Part of a servo motor's rotor: it carries the magnets, closes their magnetic circuit, and slides off the shaft with them for service. Datum: its front end.
- Shaft: steel, 33.98 mm js5, bored 25 mm. A key 2 mm wide stands 0.8 mm proud, from 0.5 to 8.5 mm; it must not be thrown out.
- Front: a bearing's inner ring, 41.5 mm outside.
- Rear: an M34 nut clamps with 4.4 kN; the shaft's thread starts at 51 mm.
- Magnets: two rows, inner radius 19.03 mm, from 9.5 to 50.5 mm, bonded on. Between two of them a locating finger, about 1.5 mm wide, reaches 3 mm ahead of the rows, in line with the key.
- Torque 3.9 N m. Everything must pass a 46 mm bore.
- 600 yearly.

The magnets need steel behind them, so the sleeve is S355, turned from tube. Its wall is 2 mm under the magnets; the steel shaft inside shares the flux.

The bore is ground to 34 H6, a slide fit with 0.015 to 0.042 mm of play, so it comes off without a press. The magnet seat is then finish-turned on an expanding mandrel in that bore, to keep the magnets true.

A 41 mm collar stops the front row at 9.5 mm. Its front face narrows to 39.5 mm, which keeps it 1 mm inside the edge of the bearing's inner ring. A slot 2.04 mm wide takes the finger, and the keyway, 1 mm deep, is shaped into it from the front with a single-point tool; a broach would cut on through the bore behind. The collar stays closed over the first 5 mm of the key, 0.2 mm above it, so a loose key can't fly out.

The undercut behind the collar, 37.6 mm outside and slotted, carries only 4,400 N / 199 mm² = 22 MPa. At 51.5 mm long, the sleeve's end covers the start of the thread, and the nut can clamp.

The part in FreeCAD (millimetres):

```python
"""Rotor sleeve."""

import FreeCAD as App
import Part
from FreeCAD import Vector

LEAD_IN = 0.3
SHOULDER_D = 39.5
SLEEVE_BORE = 34
KEY_W = 2
KEY_PLAY = 0.04
KEYWAY_DEEP = 1  # DIN 6885, in the sleeve's bore
UNDERCUT_W, UNDERCUT_DEEP = 1, 0.2  # where a sharp-edged piece meets a turned shoulder
FRONT_BEARING, FRONT_BEARING_Z = (35, 55, 10), 8  # 6907
SLEEVE_D, COLLAR_D, MAGNET_Z, SLEEVE_OVER = 38, 41, 27.5, 1  # the sleeve ends so far behind the magnets
MAGNET_L = 20
CAGE_T = 1
FINGER_IN_SLOT = 3
SLEEVE_Z = FRONT_BEARING_Z + FRONT_BEARING[2]
COLLAR_L, ROWS_L = MAGNET_Z - SLEEVE_Z, 2 * MAGNET_L + CAGE_T
SLEEVE_L = COLLAR_L + ROWS_L + SLEEVE_OVER


def turned(profile):
    """Revolves a closed profile of (diameter, z) about Z."""
    points = [Vector(d / 2, 0, z) for d, z in profile]
    section = Part.Face(Part.makePolygon(points + points[:1]))
    return section.revolve(Vector(0, 0, 0), Vector(0, 0, 1), 360)


def mouth(d, z, inward, size=LEAD_IN):
    """Two profile points: the lead-in chamfer of a bore that opens at z; inward is +1 or -1 along Z."""
    return [(d + 2 * size, z), (d, z + inward * size)]


def tip(d, z, inward, size=LEAD_IN):
    """Two profile points: the chamfer of a shaft's end at z."""
    return [(d - 2 * size, z), (d, z + inward * size)]


def groove(d0, d1, z, wide):
    return turned([(d0, z), (d1, z), (d1, z + wide), (d0, z + wide)])


SLEEVE_OUTSIDE = [(SHOULDER_D, 0), (COLLAR_D, 1), (COLLAR_D, COLLAR_L), (SLEEVE_D, COLLAR_L), *tip(SLEEVE_D, SLEEVE_L, -1)[::-1]]
SLEEVE_INSIDE = [*mouth(SLEEVE_BORE, 0, 1), (SLEEVE_BORE, SLEEVE_L)]
KEYWAY_W, KEYWAY_R, KEYWAY_L = KEY_W + KEY_PLAY, SLEEVE_BORE / 2 + KEYWAY_DEEP, COLLAR_L - FINGER_IN_SLOT

sleeve = turned([*SLEEVE_OUTSIDE, *SLEEVE_INSIDE[::-1]])
sleeve = sleeve.cut(groove(SLEEVE_D - 2 * UNDERCUT_DEEP, COLLAR_D, COLLAR_L, UNDERCUT_W))

# the slot for the locating finger
r = KEYWAY_W / 2
a, b = Vector(0, -r, KEYWAY_L), Vector(0, -r, COLLAR_L)
c, d = Vector(0, r, COLLAR_L), Vector(0, r, KEYWAY_L)
outline = Part.Wire([
    Part.LineSegment(a, b).toShape(),
    Part.Arc(b, Vector(0, 0, COLLAR_L + r), c).toShape(),
    Part.LineSegment(c, d).toShape(),
    Part.Arc(d, Vector(0, 0, KEYWAY_L - r), a).toShape(),
])
sleeve = sleeve.cut(Part.Face(outline).extrude(Vector(COLLAR_D, 0, 0)))

# the keyway runs out into that slot; the collar over it keeps the key in
sleeve = sleeve.cut(Part.makeBox(KEYWAY_R, KEYWAY_W, KEYWAY_L, Vector(0, -KEYWAY_W / 2, 0)))

result = sleeve.removeSplitter()
Part.show(result)
```
